The leg lever of a weight bench swings for leg exercises, and must stand still for sit-ups. This part locks it to the frame, and the user draws it out by hand. Distances run along the pin's travel from the lever's mid-plane, positive towards the user.

- Lever: 40 mm wide, with an 11 mm hole right through.
- Guide on the frame: parallel to that hole, axis 63.6 mm away. Its 9.4 mm bore opens at +21 mm.
- Inside the guide a 62 mm long spring starts at +17 mm and runs away from the user. It pushes on a washer, which an M6 screw must hold to this part.
- A 3 mm thick ring, welded on, stops the part against the guide's mouth.
- Travel: 47 mm, then a turn to park it.
- Load: 440 N from the lever, in line with the two axes.
- 20,000 a year.

The pin has to reach from the guide to the lever and be its own handle, so I bend one 9 mm rod into a U with its legs 63.6 mm apart. The rod runs in the 9.4 mm bore and enters the 11 mm hole easily.

The short leg ends at -20 mm, level with the lever's far side, so both walls hold it. Drawn out by 47 mm it stands 7 mm clear of the lever. The long leg ends at -45 mm, where the spring ends, and is tapped M6, 14 mm deep, for the screw.

The cross piece lies at +42 mm. With bends of 15 mm radius, the long leg stays straight up to +27 mm, which leaves room for the stop ring and its weld. The lever's near wall pushes 22 mm from the cross piece: 440 x 22 / 71.6 = 135 MPa. S355 takes that easily. The pin is zinc plated, since paint would rub off in the guide.

The part in CadQuery (millimetres):

```python
"""Lock pin."""

import cadquery as cq

INCH = 25.4
SQUARE = 2 * INCH
LEVER_TUBE = (60, 40, 2)
SHEET = 3
LEVER_PIVOT = cq.Vector(-83, 0, 605)
LEG_X = -14
LOCK_ROD = 9
LOCK_BEND = 15
LOCK_TAP = 14
GUIDE_END = 21  # about level with the lever's near side, so that the pin has little overhang
GUIDE_D = 16
GUIDE_FLOOR = 4
SPRING_L = 62

GUIDE_X = -(SQUARE + GUIDE_D) / 2
LOCK_SPAN, LOCK_TIP = GUIDE_X - LEVER_PIVOT.x - LEG_X, GUIDE_END - GUIDE_FLOOR - SPRING_L


def lock_path():
    """From the tapped tip of the long leg."""
    back = GUIDE_END + 2 * SHEET + LOCK_BEND  # collar and weld lie between guide and bend
    return (
        cq.Workplane("XY")
        .moveTo(0, LOCK_TIP)
        .lineTo(0, back - LOCK_BEND)
        .tangentArcPoint((-LOCK_BEND, back), relative=False)
        .lineTo(-LOCK_SPAN + LOCK_BEND, back)
        .tangentArcPoint((-LOCK_SPAN, back - LOCK_BEND), relative=False)
        .lineTo(-LOCK_SPAN, -LEVER_TUBE[1] / 2)
    )


tip = cq.Workplane("XZ", origin=(0, LOCK_TIP, 0))
pin = tip.circle(LOCK_ROD / 2).sweep(lock_path())
for d, deep in ((6, LOCK_TAP), (5, LOCK_TAP + 4.5)):  # M6
    pin = pin.cut(cq.Workplane("XZ", origin=(0, LOCK_TIP, 0)).circle(d / 2).extrude(-deep))

result = pin
```
